The vertical ball screw of a wafer robot's lift turns in a pair of angular-contact bearings. A locknut below them clamps their inner rings, and this part carries the nut's force to the lower ring.

Heights are measured down from the lower bearing's underside.
- Shaft: 10 mm. Its M10 x 1 thread runs from 2 to 10 mm down.
- Bearing: the inner ring is about 15.1 mm across at its face. Nothing may touch the parts outside it.
- Locknut: 5 mm high, 18.5 mm over its corners.
- The fixed housing has a 22 mm bore from 0 to 3 mm down.
- Thrust: up to 1000 N on top of the nut's clamping, at up to 2400 rpm.
- 60 a year.

The thread stops 2 mm short of the bearing, so the nut cannot reach the ring by itself. Its corners would also overlap the bearing's outer parts. A plain sleeve solves both.

It is 4 mm long. The nut then sits from 4 to 9 mm down, fully on the thread, with 2 mm of thread to spare above it for tightening. The nut also stays below the housing's bore.

The outside is 14.5 mm, inside the ring's 15.1, so only the inner ring is pressed. The 10.1 mm bore slips over shaft and thread. After 0.3 mm chamfers the end faces still have 62 mm², and 1000 N adds 16 MPa.

I turn it from 303 bar, which cuts cleanly and needs no coating that could wear off under the nut. Both ends are faced square to the bore, because a tilted face would bend the screw.

The model, in OpenSCAD:

```openscad
// Thrust collar. z points up from its lower end, on the locknut; the bearing's underside is at z = 4.

$fn = 96;

THRUST_BORE = 10;
THRUST_COLLAR = 4;

// A ring about z from z0 to z1, with all four of its edges chamfered.
module sleeve(outside, bore, z0, z1, edge = 0.3) {
    rotate_extrude()
        polygon([
            [bore / 2, z0 + edge],
            [bore / 2 + edge, z0],
            [outside / 2 - edge, z0],
            [outside / 2, z0 + edge],
            [outside / 2, z1 - edge],
            [outside / 2 - edge, z1],
            [bore / 2 + edge, z1],
            [bore / 2, z1 - edge]
        ]);
}

sleeve(14.5, THRUST_BORE + 0.1, 0, THRUST_COLLAR);
```
